Intake half of a 40 mm server fan's frame, 500,000 a year, flame class V-0. Datum: rotor axis, joint face z=0, intake face z=33. Bay 40.5 mm square; four 3.5 mm holes on a 32 mm square at the intake.

It holds a brass bearing tube, 8.6 x 15.5 mm, from z=6, grooved 0.9 x 0.2 mm at z=6.7; shaft tail to z=4.1. Rotor: 37 mm, z=11.2 to 32, hub 24.8 mm, at most 5 mN·m, air swirling 50° anticlockwise.

Circuit board: 24 mm, underside z=8.3, 1.4 mm locating hole at radius 9.6/75°, pin tails at 5.5/260° and 5.5/350°, four 0.9 mm leads at 9.3, around 35°, leaving there and safe from tugs.

Other half: 2.2 mm pegs (2.6 over ribs, 3 long) at (16,-16), (-15.4,15.4); 4.6 mm wide catch edges at z=-6, (15,18.25), (-15,-18.25).

The frame must hold a motor in the middle of the air and still leave the air room. I mould it in PBT-GF30 V0 round the brass tube, whose groove locks it in.

The bore starts at 37.6 mm and opens by 0.6° of draft, so the rotor clears it by 0.42 mm at its inner end. Seven vanes, 0.9 mm thick, carry the base; they lean 50° with the swirl and still release along the axis. The first is widened round the lead channel. There a 1.6 mm slot pinches the four 0.9 mm leads, two abreast.

A 1.2 mm peg sets the board's angle, and small pits clear its pin tails.

Two latches reach through the other half. They are 0.9 mm thick and 6 mm long, and overlap the catch edges by 0.34 mm: strain 1.5 × 0.9 × 0.34 / 6² = 1.3%. The peg sockets are 4.5 mm deep, deeper than the 4 mm flange, so 2 mm bosses close them.

The part in FreeCAD (millimetres):

```python
"""Inlet housing."""

from math import cos, radians, sin, tan
import FreeCAD as App
import Part
from FreeCAD import Vector

SIZE, CORNER_R, EDGE_R = 40, 4, 0.3
HOLE_PITCH, HOLE_D = 32, 3.5  # fan 40 mounting face, for rubber pins or push rivets: the duct leaves no room for a nut
INLET_L, INLET_DUCT_R, INLET_FLANGE = 33, 21, 5
SEAM_FLANGE, LATCH_FLANGE = 4, 6
BORE_R, FLARE_R, FLARE_L, MOUTH = 18.8, 20.5, 3, 38.4
BOSS_D = 4.8
BOSS_H = 2
MARK_D, MARK_DEPTH, MARK_AT = 2, 0.1, (12.4, 18.3)  # ejector marks
DRAFT = 0.6
SLOPE = tan(radians(DRAFT))
INLET_BASE = 6
WALL = 1.2
TUBE_BOSS_R, RIM_T, FILLET_R = 7.2, 0.9, 0.4
VANES, VANE_H, VANE_T, VANE_NOSE, VANE_ANGLE = 7, 3, 0.9, 0.7, 50  # they pair across the seam and lie along the inlet rotor's swirl
VANE_LEAN, VANE_W = tan(radians(VANE_ANGLE)), VANE_T / cos(radians(VANE_ANGLE))
VANE_FOOT = (-VANE_W / 2, 0)
VANE_TIP = (-VANE_W / 2 - (VANE_H - VANE_NOSE) * VANE_LEAN, VANE_H - VANE_NOSE)
LEAD_ANGLE, CHANNEL_W, CHANNEL_H, WINDOW_W, NOTCH_R, NOTCH_W = 35, 2.2, 2, 2.4, 22.6, 3
GRIP_R, GRIP_L, GRIP_W, GRIP_H = 14.5, 2, 1.6, 1.8  # strain relief: a slot that pinches four leads, two abreast
SOCKET_D = 2.4
PEGS = [(16, 16), (-15.4, -15.4)]  # unlike, so that the halves fit one way round only
BOSS_CORING_D = 1.8
BOSS_CORING_AT = (16, 15.3)
BLIND_L = 4.5
LATCH_X, LATCH_Y, LATCH_T, LATCH_W, LATCH_HEAD, BARB, LEAD_IN = 15, 17.3, 0.9, 4.4, 1.7, 0.45, (0.5, 1.2)
LATCH_L, LATCH_RAMP = LATCH_FLANGE, 20  # the barb springs right back, and its ramp takes up a thick flange; the pegs keep the seam tight
TUBE_D = 8.6
TUBE_L = 15.5
KEY_Z, KEY_W, KEY_DEPTH = 0.7, 0.9, 0.2  # groove that locks the tube in the base
BOARD_Z = 2.3
BOARD_T = 0.8
LEAD_R = 9.3
LEAD_PITCH = 13
DOWEL_R = 9.6
DOWEL_ANGLE = 40
DOWEL_D = 1.2
PIN_R = 5.5
PIN_ANGLES = (315, 225)
TAIL_ROOM = (1.6, 1)
BOARD_TOP = BOARD_Z + BOARD_T
LEAD_ANGLES = [(k - 1.5) * LEAD_PITCH for k in range(4)]
HUB_R = 12.4
UP = Vector(0, 0, 1)


def polar(r, angle, z=0):
    return Vector(r * cos(radians(angle)), r * sin(radians(angle)), z)


def turned(part, angle):
    return part.rotated(Vector(), UP, angle)


def spun(*points, rounded=None):
    """A body of revolution from (r, z) points; rounded gives the radius at some of them, by their number."""
    rounded = rounded or {}
    corners = [Vector(r, 0, z) for r, z in points]
    outline = []  # start, middle and end of the round at each corner
    for k, corner in enumerate(corners):
        if k not in rounded:
            outline.append((corner, corner, corner))
            continue
        back = (corners[k - 1] - corner).normalize()
        ahead = (corners[(k + 1) % len(corners)] - corner).normalize()
        radius, half = rounded[k], back.getAngle(ahead) / 2
        run = radius / tan(half)
        middle = corner + (back + ahead).normalize() * (radius / sin(half) - radius)
        outline.append((corner + back * run, middle, corner + ahead * run))
    edges = []
    for k, (start, middle, end) in enumerate(outline):
        edges.append(Part.LineSegment(outline[k - 1][2], start).toShape())
        if k in rounded:
            edges.append(Part.Arc(start, middle, end).toShape())
    return Part.Face(Part.Wire(edges)).revolve(Vector(), UP, 360)


def ring(outer_d, inner_d, z0, z1):
    at = Vector(0, 0, z0)
    return Part.makeCylinder(outer_d / 2, z1 - z0, at).cut(Part.makeCylinder(inner_d / 2, z1 - z0, at))


def beam(x, length, *corners):
    """A prism along +X from x; its section has these (y, z) corners."""
    points = [Vector(x, y, z) for y, z in corners]
    return Part.Face(Part.makePolygon(points + points[:1])).extrude(Vector(length, 0, 0))


def drafted_block(width, depth, height, draft=DRAFT):
    """A block centred on the Z axis that narrows away from z = 0; a negative height takes it down."""
    x, y, h = width / 2, depth / 2, abs(height)
    s = h * tan(radians(draft))
    block = Part.makeWedge(-x, 0, -y, s - y, s - x, x, h, y, y - s, x - s)
    return block.rotated(Vector(), Vector(1, 0, 0), 90 if height > 0 else -90)


def drafted_pin(d, height, x, y):
    return Part.makeCone(d / 2, d / 2 - height * SLOPE, height, Vector(x, y, 0))


def top_edges(part):
    top = part.BoundBox.ZMax - 0.01
    return [e for e in part.Edges if all(v.Z > top for v in e.Vertexes)]


def casing(length, duct_r, end_flange, seam_flange):
    """The square frame with a round waist between its flanges."""
    out, lean = SIZE * 0.75, (SIZE * 0.75 - duct_r) * tan(radians(1))
    low, high = seam_flange, length - end_flange
    waist = spun((duct_r, low), (out, low - lean), (out, high + lean), (duct_r, high), rounded={0: EDGE_R, 3: EDGE_R})
    frame = Part.makeBox(SIZE, SIZE, length, Vector(-SIZE / 2, -SIZE / 2, 0))
    frame = frame.makeFillet(CORNER_R, [e for e in frame.Edges if abs(e.Vertexes[0].Z - e.Vertexes[-1].Z) > 1])
    frame = frame.makeFillet(EDGE_R, [e for e in frame.Edges if abs(e.Vertexes[0].Z - e.Vertexes[-1].Z) < 1])
    return frame.cut(waist)


def inlet_casing():
    body = casing(INLET_L, INLET_DUCT_R, INLET_FLANGE, SEAM_FLANGE)
    at, r = HOLE_PITCH / 2, BOSS_D / 2
    corner, start, end = Vector(at - r, at - r, 1), Vector(at, at - r, 1), Vector(at - r, at, 1)
    outline = Part.Wire([
        Part.LineSegment(corner, start).toShape(),
        Part.Arc(start, Vector(at, at, 1) + polar(r, 45), end).toShape(),
        Part.LineSegment(end, corner).toShape(),
    ])
    boss = Part.Face(outline).extrude(Vector(0, 0, SEAM_FLANGE + BOSS_H - 1))
    boss = boss.makeFillet(BOSS_H / 2, top_edges(boss))
    return body.multiFuse([turned(boss, 90 * k) for k in range(4)])


def strut(*corners):
    """From the motor base to the duct, along +X; its section has these (y, z) corners."""
    return beam(0, SIZE / 2, *corners).common(ring(2 * BORE_R + WALL, 2 * HUB_R - WALL, 0, VANE_H))


def lead_room(base, angle):
    """The hollow under the motor base, its window to the board, the channel, barred but for the grip, and the notch where the leads turn into the waist."""
    r = HUB_R - WALL
    hollow = spun((0, 0), (r, 0), (r - base * SLOPE, base), (0, base), rounded={2: FILLET_R})
    channel = drafted_block(NOTCH_R, CHANNEL_W, CHANNEL_H).translated(Vector(NOTCH_R / 2, 0, 0))

    # the notch has a round inner end and runs out through the side
    low, high, at = NOTCH_W / 2, NOTCH_W / 2 - SEAM_FLANGE * SLOPE, Vector(NOTCH_R, 0, 0)
    notch = beam(NOTCH_R, 2 * NOTCH_W, (-low, 0), (low, 0), (high, SEAM_FLANGE), (-high, SEAM_FLANGE))
    notch_end = Part.makeCone(low, high, SEAM_FLANGE, at, UP, 180).rotated(at, UP, 90)

    bar = drafted_block(GRIP_L, 2 * CHANNEL_W, -CHANNEL_H).translated(Vector(GRIP_R, 0, CHANNEL_H))
    grip = Part.makeBox(GRIP_L + 1, GRIP_W, GRIP_H, Vector(GRIP_R - (GRIP_L + 1) / 2, -GRIP_W / 2, 0))
    inner, outer = LEAD_R - WINDOW_W / 2, LEAD_R + WINDOW_W / 2
    first, last = LEAD_ANGLES[0], LEAD_ANGLES[-1]
    a, b = polar(inner, first, base), polar(inner, last, base)
    c, d = polar(outer, last, base), polar(outer, first, base)
    outline = Part.Wire([
        Part.Arc(a, Vector(inner, 0, base), b).toShape(),
        Part.Arc(b, polar(LEAD_R, last, base) + polar(WINDOW_W / 2, last + 90), c).toShape(),
        Part.Arc(c, Vector(outer, 0, base), d).toShape(),
        Part.Arc(d, polar(LEAD_R, first, base) + polar(WINDOW_W / 2, first - 90), a).toShape(),
    ])
    window = Part.Face(outline).extrude(Vector(0, 0, WALL))
    room = hollow.multiFuse([channel, notch, notch_end]).cut(bar).multiFuse([grip, window])
    return turned(room, angle)


def tube_blank():
    blank = Part.makeCylinder(TUBE_D / 2, TUBE_L)
    return blank.cut(ring(TUBE_D + 1, TUBE_D - 2 * KEY_DEPTH, KEY_Z, KEY_Z + KEY_W))


def four_pins(d, x, y, z, depth):
    """Cylinders down from z, one in each quadrant."""
    return [
        Part.makeCylinder(d / 2, depth, Vector(i * x, j * y, z - depth))
        for i in (-1, 1)
        for j in (-1, 1)
    ]


def housing(outside, length, base, angle):
    """Duct, flared mouth, motor base on vanes, lead channel, mounting holes."""
    floor, seat, throat = base + WALL, base + BOARD_Z, length - FLARE_L
    rim = HUB_R - seat * SLOPE

    bore = spun((0, 0), (BORE_R, 0), (BORE_R + length * SLOPE, length), (0, length))
    mouth = drafted_block(MOUTH, MOUTH, -FLARE_L, 2).translated(Vector(0, 0, length))
    mouth = mouth.common(spun((0, throat), (BORE_R, throat), (FLARE_R, length), (0, length)))
    motor_base = spun(
        (0, 0), (HUB_R, 0), (rim, seat), (rim - RIM_T, seat), (rim - RIM_T, floor), (TUBE_BOSS_R, floor), (TUBE_BOSS_R, seat), (0, seat),
        rounded={4: FILLET_R, 5: FILLET_R},
    )
    body = outside.cut(bore).cut(mouth)

    nose, side = ((VANE_TIP[0], VANE_H), VANE_TIP), CHANNEL_W / 2 + RIM_T
    vane = strut(VANE_FOOT, (VANE_W / 2, 0), (VANE_W / 2 - VANE_H * VANE_LEAN, VANE_H), *nose)
    struts = [turned(vane, angle + k * 360 / VANES) for k in range(1, VANES)]
    # the first one is faired round the lead channel
    fairing = strut((-side, 0), (side, 0), (side, VANE_H - VANE_NOSE), (side - VANE_NOSE, VANE_H), *nose)
    struts.append(turned(fairing, angle))
    body = body.multiFuse([motor_base] + struts)

    dowel = Part.makeCylinder(DOWEL_D / 2, BOARD_TOP + EDGE_R - WALL, polar(DOWEL_R, angle + DOWEL_ANGLE, floor))
    dowel = dowel.makeChamfer(EDGE_R, top_edges(dowel))
    body = body.fuse(dowel)
    for a in PIN_ANGLES:  # for the pins' soldered tails
        body = body.cut(Part.makeCylinder(TAIL_ROOM[0] / 2, TAIL_ROOM[1], polar(PIN_R, angle + a, seat - TAIL_ROOM[1])))
    body = body.cut(lead_room(base, angle)).cut(tube_blank().translated(Vector(0, 0, base)))

    body = body.cut(four_pins(HOLE_D, HOLE_PITCH / 2, HOLE_PITCH / 2, length, INLET_FLANGE + 1))
    for x, y in (MARK_AT, MARK_AT[::-1]):
        body = body.cut(four_pins(MARK_D, x, y, length, MARK_DEPTH))
    return body


def latch_relief():
    """The room behind a latch's barb."""
    back, low = LATCH_Y + LATCH_T, -LATCH_L - tan(radians(LATCH_RAMP))
    relief = beam(
        LATCH_X - LATCH_W, 2 * LATCH_W,
        (back, 0), (back, -LATCH_L), (back + 1, low), (SIZE, low), (SIZE, 0),
    )
    root = [e for e in relief.Edges if all(abs(v.Y - back) < 0.01 and abs(v.Z) < 0.01 for v in e.Vertexes)]
    return relief.makeFillet(FILLET_R, root)


def latch_lead_in():
    """The wedge off the outer edge of a latch's end."""
    run, rise = LEAD_IN
    end = -LATCH_L - LATCH_HEAD
    edge = LATCH_Y + LATCH_T + BARB + end * SLOPE
    return beam(
        LATCH_X - LATCH_W, 2 * LATCH_W,
        (edge - run, end), (SIZE, end), (SIZE, end + rise), (edge + rise * SLOPE, end + rise),
    )


latch = drafted_block(LATCH_W, LATCH_T + BARB, -LATCH_L - LATCH_HEAD)
latch = latch.translated(Vector(LATCH_X, LATCH_Y + (LATCH_T + BARB) / 2, 0))
latch = latch.cut(latch_lead_in()).cut(latch_relief())

sockets = [drafted_pin(SOCKET_D, BLIND_L, x, -y) for x, y in PEGS]
coring = [drafted_pin(BOSS_CORING_D, BLIND_L, k * BOSS_CORING_AT[0], k * BOSS_CORING_AT[1]) for k in (1, -1)]

body = housing(inlet_casing(), INLET_L, INLET_BASE, LEAD_ANGLE).cut(sockets).cut(coring)
result = body.multiFuse([latch, turned(latch, 180)]).removeSplitter()
Part.show(result)
```
